- A cross member in the bottom of a 5.5 m planing boat: it stiffens the bottom and carries the payload floor.
- Datum: centreline, and height z above the keel's outside.
- Bottom plates, 4 mm 5052 aluminium: their inner faces rise from z = 4 mm at the centreline at 18 degrees, to chines about 845 mm out and 281 mm up.
- Side plates, 3 mm 5052 aluminium: they rise from the chines and close the web's ends, about 848 mm out at z = 297 mm.
- Payload floor: 3 mm sheet, 1,340 mm wide, underside at z = 297 mm.
- The next supports stand about 285 mm ahead and aft.
- Slam: 32 kPa on the bottom, so 9.2 N per millimetre of width.
- Payload: 300 kg at 5 g over three such members, 4.9 kN on this one.
- Bilge water must run past along the keel. Mass counts.
- One per boat, 40 a year.

The web fills the space between bottom and payload floor, so both sheets act as its flanges and 3 mm is enough as far out as the payload floor reaches. It is laser cut from 5052-H32, which welds to the plating. The outline is trimmed to the hull's section, and the top is straight at 297 mm between the knees at its ends.

Three 120 mm holes save mass near the middle, where the shear is low. They stand 168 mm apart, which leaves 48 mm between them. At the outer holes the slam's shear is 9.2 x 168 = 1.5 kN. The web there is 238 mm high, less the hole, so 118 x 3 mm carries it at about 4 MPa.

Beyond the payload floor's edge, 670 mm out, a web with a straight top has no upper flange, and its height falls from 75 mm to 16 mm at the side. As a beam between the chines it brings 9.2 x 845 = 7.8 kN to each side, which is about 160 MPa of shear on 16 x 3 mm. At 750 mm out, where such a web is 48 mm high, 0.70 kN m puts about 280 MPa on its top edge. 5052-H32 yields at about 190 MPa, and at 110 MPa in shear; beside a weld it is down to about 65 and 38 MPa.

So each end of the web rises into a knee against the side, 104 mm over the straight top, and a 100 x 4 mm flat bar of 5052 carries the upper flange on from the payload floor's edge to the side plate. It is welded to both, and to the knee. The shear at the side is then 7.8 kN on 120 x 3 mm, 22 MPa. Where the bar meets the payload floor, 1.22 kN m over a height of 79 mm pulls 15.5 kN through 100 x 3 mm, 52 MPa. The knee's top edge stays under 50 MPa, with 160 mm of the bottom plate as the lower flange. The bars are slotted over the knees and go on after the web is welded to the bottom, because a torch can't reach under them; their own welds are made from above. Bars and knees add 0.5 kg.

A cut-out of 25 mm radius at the keel lets the bilge water through.

The part in build123d (millimetres):

```python
"""Aft floor."""

import functools
import math
from build123d import *

def sin(a):
    return math.sin(math.radians(a))


def cos(a):
    return math.cos(math.radians(a))


def tan(a):
    return math.tan(math.radians(a))


STARBOARD = (1, 0, 0)
PORT = (-1, 0, 0)
AHEAD = (0, 1, 0)
UP = (0, 0, 1)
DOWN = (0, 0, -1)
DECK_T = 3
WEB_T = 3
DECK = 720
UNDER = DECK - DECK_T
KEEL, DEADRISE = 4, 18
PAD_RISE, PAD_END = 56, 3000  # flat keel pad for the intake
FOREFOOT, FOREFOOT_SWEEP = 3680, 0.55
FOREFOOT_ROLLS = [(4500, 15, 30), (750, 50, 1500)]  # radius, angle, flat after it
KNUCKLE = (955, 675)  # half beam and height at the transom
KNUCKLE_FALL, KNUCKLE_LEAN = 0.6, 5.5
FLARE, STEM_RAKE = 9, 17
SHOULDER = 1990  # where the sides begin to draw in
SIDE_ROLLS = [(21500, 6.2, 30), (1500, 60, 1500)]
FOREDECK_CREST = 4550
FOREDECK_ROLLS = [(900, 7.5, 2000)]
BOTTOM_RULING = Vector(cos(DEADRISE), -FOREFOOT_SWEEP, sin(DEADRISE)).normalized()
SIDE_RULING = Vector(sin(FLARE), tan(STEM_RAKE), cos(FLARE)).normalized()
KNUCKLE_PLANE = Plane((KNUCKLE[0], 0, KNUCKLE[1]), z_dir=(-tan(KNUCKLE_LEAN), tan(KNUCKLE_FALL), 1))
PAD_PLANE = Plane((0, 0, KEEL + PAD_RISE), STARBOARD, (0, PAD_RISE, PAD_END))
FLOORS = (3345, 3630, 3920, 4210)
SHELF_Z = 300


def across(y):
    """The plane of a station: x to starboard, y up, normal aft."""
    return Plane.XZ.offset(-y)


def rolled_wall(start, ruling, inward, rolls):
    """All that lies inside a plate which runs flat up to start and is then rolled about its ruling."""
    ruling = Vector(ruling)
    ahead = (Vector(AHEAD) - ruling * ruling.Y).normalized()
    with BuildPart() as wall:
        with BuildSketch(Plane(start, ahead, ruling * math.copysign(1, ruling.cross(ahead).dot(Vector(inward))))):
            with BuildLine():
                edge = Line((-7000, 0), (0, 0))
                for radius, angle, flat in rolls:
                    edge = JernArc(edge @ 1, edge % 1, radius, angle)
                    edge = Line(edge @ 1, edge @ 1 + (edge % 1) * flat)
                Polyline(edge @ 1, ((edge @ 1).X, 6000), (-7000, 6000), (-7000, 0))
            make_face()
        extrude(amount=5000, both=True)
    return wall.part


@functools.cache
def half_form():
    """The starboard half of the room inside the plating."""
    knuckle = (KNUCKLE[0], SHOULDER, KNUCKLE[1])
    side = rolled_wall(knuckle, SIDE_RULING, PORT, SIDE_ROLLS)
    bottom = rolled_wall((0, FOREFOOT, KEEL), BOTTOM_RULING, UP, FOREFOOT_ROLLS)
    deck = rolled_wall((0, FOREDECK_CREST, UNDER), STARBOARD, DOWN, FOREDECK_ROLLS)
    with BuildPart() as form:
        Box(1100, 6000, 900, align=Align.MIN)
        for wall in (side, side.mirror(KNUCKLE_PLANE), bottom, deck):
            add(wall, mode=Mode.INTERSECT)
        split(bisect_by=PAD_PLANE)
    return form.part.solid()


@functools.cache
def whole_form():
    return half_form().fuse(half_form().mirror(Plane.YZ)).clean().solid()


@functools.cache
def station(y, t):
    """The outline of a frame that stands from y to y + t."""
    aft, fore = (across(s).to_local_coords(whole_form().intersect(Face.make_rect(4000, 4000, across(s))).face()) for s in (max(y, 0.01), y + t))
    return aft.intersect(fore).face()


y = FLOORS[0]
top = SHELF_Z - WEB_T
lightening = 120
floor_edge, bar_w, bar_t = 670, 100, 4  # flat bars carry the upper flange on from the payload floor's edge to the sides
knee = [(1500, 0), (1500, top + 104), (840, top + 104), (700, top + 14), (700, top)]  # the web's starboard end, which the hull's section trims

outline = station(y, WEB_T)
keel = outline.bounding_box().min.Y
with BuildPart() as part:
    with BuildSketch(across(y)):
        add(outline)
        Polygon(*knee, *((-x, z) for x, z in knee[::-1]), align=None, mode=Mode.INTERSECT)
        with Locations((0, keel)):
            Circle(25, mode=Mode.SUBTRACT)  # limber hole
        with Locations(*[(x, (keel + top) / 2 + 25) for x in (-lightening * 1.4, 0, lightening * 1.4)]):
            Circle(lightening / 2, mode=Mode.SUBTRACT)
    extrude(amount=-WEB_T)
    for side in (1, -1):  # the bars, slotted over the knees; 1 mm at each end is left to the weld
        bar = Solid.make_box(200, bar_w, bar_t, Plane((side * (floor_edge + 101) - 100, y + (WEB_T - bar_w) / 2, top)))
        add(whole_form().translate((-side, 0, 0)).intersect(bar).solid())

result = part.part
```
